The chassis is the body of a carriage on two rails, and a mower head of 18 kg with clippings hangs from its middle, tilting with 20 N·m. From its centre and top face: two 12 mm axles lie at ±160 mm, 46 mm down, in bearings with two M6 bolts 48 mm apart on the side walls' inner faces, and their rollers start 205 mm out; a 38 mm screw housing with four M5 screws on a 50 mm circle sits in the centre, and four 25 mm guide angles are welded at the corners of a 117 × 149 mm rectangle, with the head's posts rising inside them; each end carries M6 buffers at ±183 mm, 93 mm down, and an M12 sensor at −135 mm, 87 mm down. A gear motor's bracket underneath needs adjustment for mesh; it works in the wet, 200 a year.

With x along the rails and y across, the bracket's two M5 screws are at (76, −112) and (124, −112). More M5 screws hold a cover, on standoffs at (±85, ±80) and through the sides at x = ±183, 15 mm down; a cable chain's arm at (53, −148) and (53, −94); the gears' guard at (84, −46) and (132, −46); and a mains control box underneath at (±134.5, 100) and (±134.5, 170), whose breaker rises through the top at (84, 165). In each side, M6 keeper screws at x = ±160, 82 mm down, reach into the rail's slot, so that the carriage can't lift off. An M6 cable clip sits at (−83, −128.5) and an M4 earth screw at (−20, 42), and a key reaches the screw housing's drag screw through the end at x = −193, 15 mm down.

Everything hangs from one level, so I fold a tray from 2.66 mm DC01, 386 × 397.2 mm, open downward. Its sides are 6.4 mm from the rollers, enough for the bearing screws' low heads.

The sides grow into four ears, each with an axle hole and its two bolt holes. The ears run on down and fold inward as tabs for the buffers; tongues on the end walls hold the sensors.

The head's 177 N bends the top between the sides: 177 × 392/4 = 17,300 N·mm. Across the housing's hole about 409 mm³ is left, so the stress averages 42 MPa, and is higher beside the hole. With the tilt, the top behind the guide angles averages 37 MPa.

Four 31 mm square windows take the guide angles in their corners and let the posts through. Two 8 mm slots let the motor bracket move to set the mesh. Powder coating follows welding, with the weld nuts' threads and the seats of the earth screw and the cover's standoffs masked: paint there would cut chassis and cover off from earth.

CAD program (CadQuery, mm):

```python
"""Chassis. A tray under the cover, with an ear for each axle bearing and tabs for the buffers and the end sensors"""

from math import cos, radians, sin
import cadquery as cq

SIDES = (-1, 1)
CORNERS = [(a, b) for a in SIDES for b in SIDES]
GAUGE_20 = 0.91
GAUGE_12 = 2.66
CLEARANCE = {3: 3.4, 4: 4.5, 5: 5.5, 6: 6.6, 8: 9}  # ISO 273, medium
CELL = 30
RAIL_TOP = 500
UPPER_SLOT = RAIL_TOP - CELL / 2
CHASSIS_TOP = 567
CHASSIS_L, CHASSIS_W, CHASSIS_SIDE, CHASSIS_END = 386, 397.2, 39, 27
TOP_SCREWS, FACE_SCREW_X, FACE_SCREW_Z = (170, 160), 183, 552
WINDOW, WINDOW_AT = (170, 36), (60, 165)
TREAD_D = 42
AXLE_X = 160
AXLE_Z = RAIL_TOP + TREAD_D / 2
BEARING_BOLTS = 48
EAR_TIP_W = 24
SENSOR_Y = -135
SENSOR_Z = 480
SENSOR_ROOT = 52
BUFFER_Y = 183
BUFFER_Z = 474
TAB_L = 29
TAB_H = 26
MODULE = 1.5
TEETH = 44
MESH_ANGLE = 25
DRIVE_X = AXLE_X - MODULE * TEETH * cos(radians(MESH_ANGLE))
DRIVE_Y = -90
BRACKET_HOLES = [(-24, -22), (24, -22)]
GUARD_SCREWS = [(84, -46), (132, -46)]
CAGE = (96, 128)
ANGLE_T = 3
PAD_T = 6.35
PAD_PLAY, SHIM_T = 0.15, GAUGE_20  # each pad is set to this play after welding, by a shim of 0.3 to 1.9
GUIDE = tuple(side + 2 * (PAD_PLAY + PAD_T + SHIM_T + ANGLE_T) for side in CAGE)
POST_WINDOW = 31  # in the chassis: a guide post is welded into its corner, and the cage's post rises through it
DISC_PCD = 50
DISC_TURN = 30
HOUSING_D = 38
DRAG_Z = -12
DRAG_ACCESS_D = 7
ARM_X = 53
ARM_HOLES = (-148, -94)
TWIN_CLIP_AT = (-83, -128.5)
BOX_Y = 135
BOX_SCREWS = (269, 70)
BREAKER_AT = (84, WINDOW_AT[1])
CHASSIS_EARTH_AT = (-20, 42)


def outline(points):
    """A polygon; a third number rounds that corner."""
    sketch = cq.Sketch().polygon([p[:2] for p in [*points, points[0]]])
    for x, y, radius in (p for p in points if len(p) == 3):
        sketch = sketch.vertices(cq.NearestToPointSelector((x, y, 0))).fillet(radius).reset()
    return sketch


def mirrored(half):
    """The points of a right half, and those of the left."""
    return [*half, *[(-p[0], *p[1:]) for p in half[::-1]]]


def grid(size, centre=(0, 0)):
    return [(centre[0] + a * size[0] / 2, centre[1] + b * size[1] / 2) for a, b in CORNERS]


def pair(spacing, centre=(0, 0)):
    return [(centre[0] + a * spacing / 2, centre[1]) for a in SIDES]


def ring(diameter, count, start=0):
    return [(diameter / 2 * cos(a), diameter / 2 * sin(a)) for a in (radians(start + 360 * k / count) for k in range(count))]


DISC_HOLES = ring(DISC_PCD, 4, DISC_TURN)


def channel(width, depth, thickness):
    """A folded channel that opens downward, by its outside sizes."""
    inside = width / 2 - thickness
    return outline(mirrored([(inside, -thickness, thickness), (inside, -depth), (width / 2, -depth), (width / 2, 0, 2 * thickness)]))


COVER_POSTS = grid(TOP_SCREWS) + [(ARM_X, y) for y in ARM_HOLES]
NUTS_UNDER, NUTS_OVER = COVER_POSTS, grid(BOX_SCREWS, (0, BOX_Y)) + GUARD_SCREWS
BRACKET_SCREWS = [(DRIVE_X + x, DRIVE_Y + y) for x, y in BRACKET_HOLES]

relief, axle, keeper = 3 * GAUGE_12, AXLE_Z - CHASSIS_TOP, UPPER_SLOT - CHASSIS_TOP
near, end = AXLE_X - EAR_TIP_W / 2, CHASSIS_L / 2
sensor, buffer = SENSOR_Z - CHASSIS_TOP, BUFFER_Z - CHASSIS_TOP
side = [(2 * AXLE_X - end, -CHASSIS_SIDE, 3), (2 * AXLE_X - end, axle - 9, 5), (near, axle - 22, 5), (near, buffer - TAB_H / 2, 4),
        (end - relief, buffer - TAB_H / 2), (end - relief, axle - 16, 5), (end, axle - 9, 5), (end, -relief)]
tab = [(end, CHASSIS_W / 2 - TAB_L), (end, CHASSIS_W / 2, 2 * GAUGE_12), (AXLE_X, CHASSIS_W / 2),
       (AXLE_X, CHASSIS_W / 2 - GAUGE_12), (end - GAUGE_12, CHASSIS_W / 2 - GAUGE_12, GAUGE_12), (end - GAUGE_12, CHASSIS_W / 2 - TAB_L)]
sensor_tab = outline([(-9, -12, 8), (12, -12, 8), (12, -CHASSIS_END - sensor), (12 - SENSOR_ROOT, -CHASSIS_END - sensor)])
sensor_tab = sensor_tab.circle(12.5 / 2, mode="s")

chassis = cq.Workplane("YZ").placeSketch(channel(CHASSIS_W, CHASSIS_SIDE, GAUGE_12)).extrude(end - relief, both=True)
chassis = chassis.union(
    cq.Workplane("XZ").placeSketch(channel(CHASSIS_L, CHASSIS_END, GAUGE_12)).extrude(CHASSIS_W / 2 - relief, both=True)
)
for a in SIDES:
    chassis = chassis.union(
        cq.Workplane("XZ", origin=(0, a * (CHASSIS_W - GAUGE_12) / 2, 0))
        .placeSketch(outline(mirrored(side)))
        .extrude(GAUGE_12 / 2, both=True)
    )
    chassis = chassis.union(
        cq.Workplane("YZ", origin=(a * (CHASSIS_L - GAUGE_12) / 2, SENSOR_Y, sensor))
        .placeSketch(sensor_tab)
        .extrude(GAUGE_12 / 2, both=True)
    )
chassis = chassis.union(
    cq.Workplane("XY", origin=(0, 0, buffer))
    .placeSketch(outline(tab))
    .extrude(TAB_H / 2, both=True)
    .mirror("XZ", union=True)
    .mirror("YZ", union=True)
)

chassis = chassis.cut(
    cq.Workplane("YZ").pushPoints(pair(2 * BUFFER_Y, (0, buffer))).circle(CLEARANCE[6] / 2).extrude(CHASSIS_L, both=True)
)
chassis = chassis.cut(
    cq.Workplane("YZ", origin=(-end, 0, DRAG_Z - GAUGE_12)).circle(DRAG_ACCESS_D / 2).extrude(2 * GAUGE_12, both=True)
)
axles = pair(2 * AXLE_X, (0, axle))
chassis = chassis.cut(
    cq.Workplane("XZ")
    .pushPoints(axles)
    .circle(16 / 2)
    .pushPoints([bolt for centre in axles for bolt in pair(BEARING_BOLTS, centre)] + pair(2 * AXLE_X, (0, keeper)))
    .circle(CLEARANCE[6] / 2)
    .pushPoints(pair(2 * FACE_SCREW_X, (0, FACE_SCREW_Z - CHASSIS_TOP)))
    .circle(CLEARANCE[5] / 2)
    .extrude(CHASSIS_W, both=True)
)
chassis = chassis.cut(
    cq.Workplane("XY")
    .circle((HOUSING_D + 0.3) / 2)
    .pushPoints(grid([length - POST_WINDOW for length in GUIDE]))
    .rect(POST_WINDOW, POST_WINDOW)
    .pushPoints([CHASSIS_EARTH_AT])
    .circle(CLEARANCE[4] / 2)
    .pushPoints(NUTS_UNDER + NUTS_OVER + DISC_HOLES)
    .circle(CLEARANCE[5] / 2)
    .pushPoints([TWIN_CLIP_AT])
    .circle(CLEARANCE[6] / 2)
    .pushPoints(BRACKET_SCREWS)  # slots, to set the gears' mesh
    .slot2D(8, CLEARANCE[5])
    .extrude(-GAUGE_12)
)
chassis = chassis.cut(
    cq.Workplane("XY").center(*BREAKER_AT).rect(WINDOW[1], WINDOW[1]).extrude(-GAUGE_12).edges("|Z").fillet(3)
)

result = chassis
```
